This part joins a landing leg to the underside of a drone's hub plate. Datum: where the leg's axis meets that underside; x is outward, y fore and aft.

The leg is a 16 mm tube with a 1 mm wall, splayed outward by 24 degrees. Its end stops 4.5 mm short of the datum, and a 3.1 mm hole crosses it along y, 16 mm from the datum.

The plate is 2 mm thick. It has 2.7 mm holes at x = -11.5, reached from above; fixed M2.5 nuts at x = 13.5, reached only from below; and plain 4.2 mm holes at x = 0. All are at y = ±13.5.

A bad landing puts 44 N on the skid, 182 mm down the leg and 116 mm along y, which also twists the leg with 2.1 N m. Wet grass, 70 °C in a car. Two per drone, 2,000 a year.

A slanted bore on a flat flange is awkward to machine, and 2,000 a year carry a mould, so it is PA6-GF30, parted through the leg's axis.

An octagonal barrel, 20.5 across flats, surrounds a 16.1 mm bore and leaves 2.2 mm of wall at the flats. The bore has no draft, so the leg fits evenly over 21 mm up to its shoulder. An M3 screw across barrel and leg squeezes out the play and takes the twist: 2,080/15 = 139 N on each tube wall. Its nut sits in a hexagon pocket.

The flange is 36 x 34 x 4.5 mm. Two conical pegs locate it, shaped to draw along the leg. The inner holes take brass inserts for screws from above. The outer ones are clear holes with flat seats for heads from below. These four slant to every pull of the mould, so they are drilled.

CAD program (CadQuery, mm):

```python
"""Leg socket."""

from math import cos, radians, tan
import cadquery as cq

M3_BUTTON = (3, 5.7, 1.65, 2, 1.1)
M25_CAP = (2.5, 4.5, 2.5, 2, 1.3)
M3_LOCK_NUT = (3, 5.5, 2.4, 4)
PRESS_NUT_HOLE = 4.2
INSERT_D = 3.5
M3_HOLE = 3.2
M25_HOLE = 2.7
SPLAY = 24
LEG_D = 16
TUBE_WALL = 1
SOCKET_PLAY = 0.1
LEAD_IN = 0.5
HEAD_PLAY, NUT_PLAY = 0.5, 0.1  # room across the cross screw's head, and across its nut, whose corners catch in the pocket
DRAFT, FLANGE_DRAFT = 1, 0.6
FLANGE_L, FLANGE_W, FLANGE_T, FLANGE_RADIUS = 36, 34, 4.5, 3
INNER_ROW, OUTER_ROW, FLANGE_SPAN = -11.5, 13.5, 27
HEAD_FLOOR = 3.5  # what is left of the flange over an outer screw's head
PEG_D, PEG_H, PEG_TAPER = PRESS_NUT_HOLE - 0.1, 1.8, SPLAY + DRAFT  # two cones, which draw along the leg, locate and clock it on the plate
SOCKET_AF, SOCKET_L, SOCKET_RADIUS, SOCKET_BLEND = 20.5, 26, 2, 1.5
SOCKET_SEAT = 4.5  # the leg stops on a shoulder this far below the plate
CROSS_Z = -16
CROSS_SEAT, CROSS_BOSS_D, CROSS_TRAP = 11, 8.2, 2
EAR_W = 8
FLANGE_PLANE = cq.Plane(cq.Location((0, 0, 0), (0, 1, 0), SPLAY))  # the lower plate's underside, in the socket's own axes


def seats(x, z, apart):
    """The planes on which the head and the nut of a screw along y bear."""
    return [cq.Plane((x, side * apart, z), (1, 0, 0) if x == 0 else (0, 0, 1), (0, side, 0)) for side in (-1, 1)]


CROSS_SEATS = seats(0, CROSS_Z, CROSS_SEAT)


def screw_room(planes, screw_size, nut_size, hole):
    """A screw's hole, with a round pocket for its head and a hexagonal one that keeps its nut from turning."""
    head, captive = planes
    nut_af = nut_size[1] + NUT_PLAY
    head_pocket = cq.Workplane(head).circle((screw_size[1] + HEAD_PLAY) / 2).extrude(EAR_W, taper=-DRAFT)
    shank = cq.Workplane(head).circle(hole / 2).extrude(-(head.origin - captive.origin).Length)
    nut_pocket = (
        cq.Workplane(captive)
        .polygon(6, nut_af / cos(radians(30)))
        .workplane(offset=EAR_W)
        .polygon(6, (nut_af + 2 * EAR_W * tan(radians(DRAFT))) / cos(radians(30)))
        .loft(ruled=True)
    )
    return shank.union(head_pocket).union(nut_pocket)


def leg_seat(depth, play):
    """The room for a leg's end, from its mouth with a lead-in at z = 0 to its shoulder at z = depth."""
    radius = (LEG_D + play) / 2
    return (
        cq.Workplane("XZ")
        .polyline([(0, 0), (radius + LEAD_IN, 0), (radius, LEAD_IN), (radius, depth), (0, depth)])
        .close()
        .revolve(360, (0, 0), (0, 1))
    )


def drafted(points, draft):
    """A closed outline from its quarter in +x +y, whose first side leans in from the parting plane y = 0."""
    (x, y), *rest = points
    quarter = [(x - y * tan(radians(draft)), y), *rest]
    half = [(x, 0), *quarter, *[(-u, v) for u, v in reversed(quarter)]]
    return [*half, *[(-u, -v) for u, v in half], half[0]]


def socket_hollow():
    """The leg's seat and the passage above it."""
    passage = (
        cq.Workplane("XY")
        .workplane(offset=-SOCKET_SEAT)
        .circle(LEG_D / 2 - TUBE_WALL)
        .extrude(SOCKET_AF / 2, taper=DRAFT)
    )
    return leg_seat(SOCKET_L - SOCKET_SEAT, SOCKET_PLAY).translate((0, 0, -SOCKET_L)).union(passage)


FLANGE_HOLES = [(row, side * FLANGE_SPAN / 2, size) for row, size in ((INNER_ROW, INSERT_D), (OUTER_ROW, M25_HOLE)) for side in (1, -1)]


def socket_blank():
    """The socket as moulded. The leg's axis is z, and x points outward."""
    flat, corner = SOCKET_AF / 2, SOCKET_AF / 2 * tan(radians(22.5))

    # Barrel, blended into the flange
    plan = (
        cq.Sketch()
        .polygon(drafted([(FLANGE_L / 2, FLANGE_W / 2)], FLANGE_DRAFT))
        .vertices(">Y or <Y")
        .fillet(FLANGE_RADIUS)
        .reset()
    )
    section = (
        cq.Sketch()
        .polygon(drafted([(flat, corner), (corner, flat)], DRAFT))
        .vertices()
        .fillet(SOCKET_RADIUS)
        .reset()
    )
    slab_t = FLANGE_T - FLANGE_W * tan(radians(FLANGE_DRAFT))
    barrel = cq.Workplane("XY").workplane(offset=-SOCKET_L).placeSketch(section).extrude(SOCKET_L + flat)

    def at_barrel_root(edge):
        """Whether an edge is where the barrel meets the slab's underside."""
        middle = FLANGE_PLANE.toLocalCoords(edge.positionAt(0.5))
        return abs(middle.z + slab_t) < 1e-3 and middle.Length < FLANGE_W / 2

    socket = (
        cq.Workplane(FLANGE_PLANE)
        .placeSketch(plan)
        .extrude(-slab_t)
        .union(barrel)
        .edges()
        .filter(at_barrel_root)
        .fillet(SOCKET_BLEND)
    )
    above = cq.Workplane(FLANGE_PLANE).rect(2 * FLANGE_L, 2 * FLANGE_L).extrude(SOCKET_L)
    socket = socket.cut(above)

    # Flange, drafted both ways from the parting plane
    edge_z = -FLANGE_T + FLANGE_W * tan(radians(FLANGE_DRAFT))
    profile = (
        cq.Workplane(cq.Plane((0, 0, 0), (0, 1, 0), FLANGE_PLANE.xDir))
        .polyline([(0, -FLANGE_T), (FLANGE_W, edge_z), (FLANGE_W, FLANGE_T), (-FLANGE_W, FLANGE_T), (-FLANGE_W, edge_z)])
        .close()
        .extrude(FLANGE_L, both=True)
    )
    flange = cq.Workplane(FLANGE_PLANE).placeSketch(plan).extrude(-2 * FLANGE_T).intersect(profile)
    socket = socket.union(flange)

    # Flat seats for the outer row's heads, open to the flange's sides at +y and -y
    seat_w = M25_CAP[1] + 2 * LEAD_IN
    head_seats = (
        cq.Workplane(FLANGE_PLANE)
        .workplane(offset=-HEAD_FLOOR)
        .pushPoints([(OUTER_ROW, -FLANGE_W / 2), (OUTER_ROW, FLANGE_W / 2)])
        .rect(seat_w, FLANGE_W - FLANGE_SPAN + seat_w)
        .extrude(-FLANGE_T)
    )
    socket = socket.cut(head_seats)

    # Pegs
    pegs = (
        cq.Workplane(FLANGE_PLANE)
        .pushPoints([(0, -FLANGE_SPAN / 2), (0, FLANGE_SPAN / 2)])
        .circle(PEG_D / 2)
        .extrude(PEG_H, taper=PEG_TAPER)
    )
    socket = socket.union(pegs)

    # Bosses for the cross screw's head and nut
    for seat, proud in zip(CROSS_SEATS, (0, CROSS_TRAP)):
        root = LEG_D / 2 + TUBE_WALL - CROSS_SEAT
        height = proud - root
        boss = (
            cq.Workplane(seat)
            .workplane(offset=root)
            .circle(CROSS_BOSS_D / 2 + height * tan(radians(DRAFT)))
            .extrude(height, taper=DRAFT)
        )
        socket = socket.union(boss)

    return socket.cut(screw_room(CROSS_SEATS, M3_BUTTON, M3_LOCK_NUT, M3_HOLE)).cut(socket_hollow())


result = socket_blank()
for x, y, size in FLANGE_HOLES:
    result = result.cut(cq.Workplane(FLANGE_PLANE).center(x, y).circle(size / 2).extrude(-FLANGE_T))
```
